A display looks out of the sloping front of an outdoor robot, and rain runs down over it. Please design the seal between its glass and the painted aluminium shell; one per robot, 60 a year.

The glass is 284 by 470 mm with 6 mm corners, and lies outside on the shell. The opening behind it is 262 by 448 with 4 mm corners, and the display's body passes through it. Clamps inside pull the glass towards the shell and stop, metal on metal, when the gap is 2 mm. The seal must fill that gap all round, must not press hard enough to strain the glass, and must not show beside it or block the opening.

Since the clamps fix the gap at 2 mm, the seal only has to be soft and thicker than that. I take soft closed-cell EPDM foam 3 mm thick; an open-cell foam would still soak water through at this squeeze. It is squeezed by a third, which closes it against running water with little force on the glass.

Its outline is that of the glass, 284 by 470 with the same 6 mm corners, so nothing shows and no groove is left at the edge to hold water. The ledge between the glass's edge and the opening is 11 mm wide. I make the band 10 wide, so the inner window is 264 by 450. The foam stays 1 mm back from the shell's edge and can't catch on the display's body when that goes in.

It is one closed frame, laser-cut from sheet. Four strips would be less wasteful, but each corner would be a joint for water to find.

The model, in build123d:

```python
"""Screen gasket."""

from functools import cache
from build123d import *

SCREEN = (284, 470)
NARROW_SEAL = 2
FOAM_FREE = 1.5
Z = Vector(0, 0, 1)


def level(z):
    return Pos(0, 0, z)


def outline(points, radius=0, plane=Plane.XY):
    """A closed polygon as a sketch, with round corners if a radius is given."""
    with BuildSketch(plane) as sketch:
        Polygon(*(points if sum(a[0] * b[1] - a[1] * b[0] for a, b in zip(points, [*points[1:], points[0]])) > 0 else points[::-1]), align=None)
        if radius:
            fillet(sketch.vertices(), radius)
    return sketch.sketch


def block(xs, ys, zs, radius=0, mode=Mode.ADD):
    """A box between limits, its upright edges rounded by radius."""
    extrude(outline([(xs[0], ys[0]), (xs[1], ys[0]), (xs[1], ys[1]), (xs[0], ys[1])], radius, Plane.XY.offset(zs[0])), zs[1] - zs[0], dir=Z, mode=mode)


def window(place, width, height, radius, depth=6):
    """A rounded opening through a wall."""
    extrude(outline([(-width / 2, -height / 2), (width / 2, -height / 2), (width / 2, height / 2), (-width / 2, height / 2)], radius, Plane(place)), depth, both=True, mode=Mode.SUBTRACT)


def both(half):
    return -half, half


SEAL_BAND = 10


@cache
def make_screen_gasket():
    with BuildPart() as p:
        block(both(SCREEN[0] / 2), both(SCREEN[1] / 2), (0, FOAM_FREE * NARROW_SEAL), 6)
        window(level(0), SCREEN[0] - 2 * SEAL_BAND, SCREEN[1] - 2 * SEAL_BAND, 4)
    return p.part


result = make_screen_gasket()
```
